This is the chassis plate of a small two-wheeled robot, and everything else hangs on it. Measure x rearward from the wheel axis and y from the middle; the underside lies 15 mm above the axis. Below, two drive units 30 mm wide, centred on y ±30, slide in from the sides on lugs with 3.7 mm heads and 2.6 mm necks, at x −7.5, 22.5, 52.5 and 82.5, with one screw each at x 0, y ±11. On top stand a nose frame from x −75 (screws at x −60, y ±11.5), posts at x −37.5 and 97.5, and a battery case centred on x 49.5. A castor block below bears up to x 105. A skid frame under the front straddles the middle, with screws at x −43.5 and pegs at x −30, all at y ±11.5. Students also slide on kit blocks: 15 mm grid, 4 mm round grooves with a 3 mm mouth, centred 2.75 mm deep. A shove on the nose bends the plate with 4.4 N m at the wheel axis. We need ten a year.

The neighbours span x −75 to 105 and y ±45, so the plate is 180 x 90 mm. It is 5.5 mm thick, twice the groove's depth, so one slot serves blocks from both faces.

The slots are undercut, and ten a year pays for no mould, so I print it in PA12 powder, standing on end to stay flat.

The slots run in from both edges and stop 15 mm from the middle. That leaves a solid spine 30 mm wide. Less the two drive screws' holes it has only 118 mm³ of section modulus, which gives 37 MPa. A rib 4 mm wide and 13 mm deep under it brings 323 mm³ and 14 MPa. The rib tapers toward both ends, where the bending is less.

Pockets 4 mm deep lighten the lands between the slots. Posts and blocks sit on pegs, one in a round hole and one in a slot. The nose's inserts go in from below, so its screws pull them against a shoulder.

The part in build123d (millimetres):

```python
"""Base plate. z = 0 is its top face, 20.5 above the wheel axis."""

import functools
import math
from build123d import *

GRID = 15
HALF, LONG = GRID / 2, 2 * GRID
EDGE = 0.4  # chamfer on every block
GROOVE_D = 4
GROOVE_MOUTH = 3
GROOVE_DEPTH = 2.75  # face to the centre of the round
PEG_D, PEG_L, PEG_PLAY = 2.5, 3, 0.3
PEG_SLOT = 0.5  # one hole of each pair is this much longer than wide
CORNER = HALF - GROOVE_DEPTH  # middle of the land between two grooves
PEGS, POST_SCREWS = [(CORNER, CORNER), (-CORNER, -CORNER)], [(CORNER, -CORNER), (-CORNER, CORNER)]
LEAD_IN = 0.3  # at the mouths of the bores
SCREW_HOLE = 3.3
SMALL_HOLE = 2.6
INSERT_D, INSERT_L = 4, 4  # M3 heat-set insert
TYRE_BORE, TYRE_CORD = 56, 3  # an O-ring in the rim
AXLE_Z = TYRE_BORE / 2 + TYRE_CORD
PLATE_L, PLATE_W, PLATE_T = 180, 90, 2 * GROOVE_DEPTH
PLATE_FRONT = -75
PLATE_Z = AXLE_Z + GRID
DECK_Z = PLATE_Z + PLATE_T
SLOT_X = [PLATE_FRONT + HALF + GRID * k for k in range(PLATE_L // GRID)]
SLOT_END = 15  # the edge slots stop this far from the middle, and leave a solid spine
PLATE_POCKET = (8, 26, 4)  # under the lands between the slots
RIB_T, RIB = 4, [(PLATE_FRONT + 2, 3), (-45, 13), (35, 13), (75, 1)]  # under the spine, x and depth: it bears the nose and a push on the bumper
SKID_SCREWS, SKID_PEGS = [(-43.5, side * 11.5) for side in (-1, 1)], [(-30, side * 11.5) for side in (-1, 1)]
EAR_Y = 11
CASTOR_X = SLOT_X[-1]
CASTOR_SCREWS, CASTOR_PEGS = [(0, side * 11) for side in (-1, 1)], [(CORNER, side * GRID) for side in (-1, 1)]
POST_X = SLOT_X[0]
FOOT_SCREW_Y = 11.5
FOOT_INSERT_SINK = 0.5
FOOT_SCREWS = [(POST_X + HALF, side * FOOT_SCREW_Y) for side in (-1, 1)]
FOOT_PEGS = [(POST_X - 2.5, side * FOOT_SCREW_Y) for side in (-1, 1)]
MAST_X = SLOT_X[2]
TAIL_X = SLOT_X[-1]
BOX_L = 80
BOX_AT = Vector(49.5, 0, DECK_Z)
LID_SCREW_INSET = 4.5
BOX_SCREWS = [(side * (BOX_L / 2 - LID_SCREW_INSET), -8) for side in (-1, 1)]  # from under the plate
BOX_PEGS = [(side * LONG, 0) for side in (-1, 1)]
LOW = (Align.CENTER, Align.CENTER, Align.MIN)
HIGH = (Align.CENTER, Align.CENTER, Align.MAX)
X, Y, Z = Vector(1, 0, 0), Vector(0, 1, 0), Vector(0, 0, 1)


def at(origin, z=Z, x=None):
    """The place whose z and x axes point these ways."""
    return Plane(origin, x_dir=x if x is not None else Y if abs(Vector(z).Y) < 0.5 else X, z_dir=z).location


def keyhole(d, neck):
    with BuildSketch(Plane.XZ) as section:
        with Locations((0, -GROOVE_DEPTH)):
            Circle(d / 2)
        Rectangle(neck, GROOVE_DEPTH, align=(Align.CENTER, Align.MAX))
    return section.sketch


@functools.cache
def groove(length, through=False):
    """The room of a groove along y under z = 0; a through slot opens on both faces of a plate."""
    with BuildPart() as room:
        extrude(keyhole(GROOVE_D, GROOVE_MOUTH), length / 2, both=True)
        if through:
            Box(GROOVE_MOUTH, length, PLATE_T, align=HIGH)
    return room.part


def peg_holes(pair):
    """The room of two pegs under z = 0: a slot that points at a round hole. The hole locates the piece, and the slot aims it."""
    slot, hole = [Vector(spot) for spot in pair]
    d, way = PEG_D + PEG_PLAY, hole - slot
    with BuildPart() as room:
        with BuildSketch(Plane.XY.offset(-LEAD_IN)) as section:
            with Locations(slot):
                SlotCenterToCenter(PEG_SLOT, d, rotation=math.degrees(math.atan2(way.Y, way.X)))
            with Locations(hole):
                Circle(d / 2)
        extrude(amount=LEAD_IN - PEG_L - 0.5)
        extrude(section.sketch, LEAD_IN, taper=-45)
    return room.part


def insert_seat(length, sink=0):
    """The room of an insert under z = 0, and of its screw beyond the shoulder."""
    with BuildPart() as room:
        Cylinder(INSERT_D / 2, INSERT_L + sink, align=HIGH)
        Cylinder(SCREW_HOLE / 2, length, align=HIGH)
    return room.part


def rib(play=0):
    """Hangs under z = 0."""
    with BuildPart() as web:
        with BuildSketch(Plane.XZ):
            Polygon((RIB[0][0], 0), *[(x, -depth - play) for x, depth in RIB], (RIB[-1][0], 0), align=None)
        extrude(amount=RIB_T / 2 + play, both=True)
    return web.part


POSTS = [(MAST_X, 0), (TAIL_X, 0)]


def about(centres, offsets):
    return [(cx + x, cy + y) for cx, cy in centres for x, y in offsets]


reach, box, castor = PLATE_W / 2 - SLOT_END, [(BOX_AT.X, 0)], [(CASTOR_X, 0)]
with BuildPart() as plate:
    with Locations(X * (PLATE_FRONT + PLATE_L / 2)):
        Box(PLATE_L, PLATE_W, PLATE_T, align=HIGH)
    chamfer(plate.edges(), EDGE)
    with Locations(*[(x, side * (SLOT_END + reach / 2), 0) for x in SLOT_X for side in (-1, 1)]):
        add(groove(reach, through=True), mode=Mode.SUBTRACT)
    with Locations(*[(x + HALF, side * (SLOT_END + reach / 2), -PLATE_T) for x in SLOT_X[:-1] for side in (-1, 1)]):
        Box(*PLATE_POCKET, align=LOW, mode=Mode.SUBTRACT)
    with Locations((0, -EAR_Y), (0, EAR_Y), *SKID_SCREWS, *about(box, BOX_SCREWS), *about(castor, CASTOR_SCREWS)):
        Hole(SCREW_HOLE / 2)
    with Locations(*about(POSTS, POST_SCREWS)):
        Hole(SMALL_HOLE / 2)
    for pair in (FOOT_PEGS, *[about([centre], PEGS) for centre in POSTS], about(box, BOX_PEGS)):
        add(peg_holes(pair), mode=Mode.SUBTRACT)
    with Locations(at(-Z * PLATE_T, -Z, X)):
        for pair in (SKID_PEGS, about(castor, CASTOR_PEGS)):
            add(peg_holes(pair), mode=Mode.SUBTRACT)
    with Locations(*[at((x, y, -PLATE_T), -Z) for x, y in FOOT_SCREWS]):  # the nose's screws pull their inserts against a shoulder
        add(insert_seat(PLATE_T, FOOT_INSERT_SINK), mode=Mode.SUBTRACT)
    with Locations(-Z * PLATE_T):
        add(rib())

result = plate.part
```
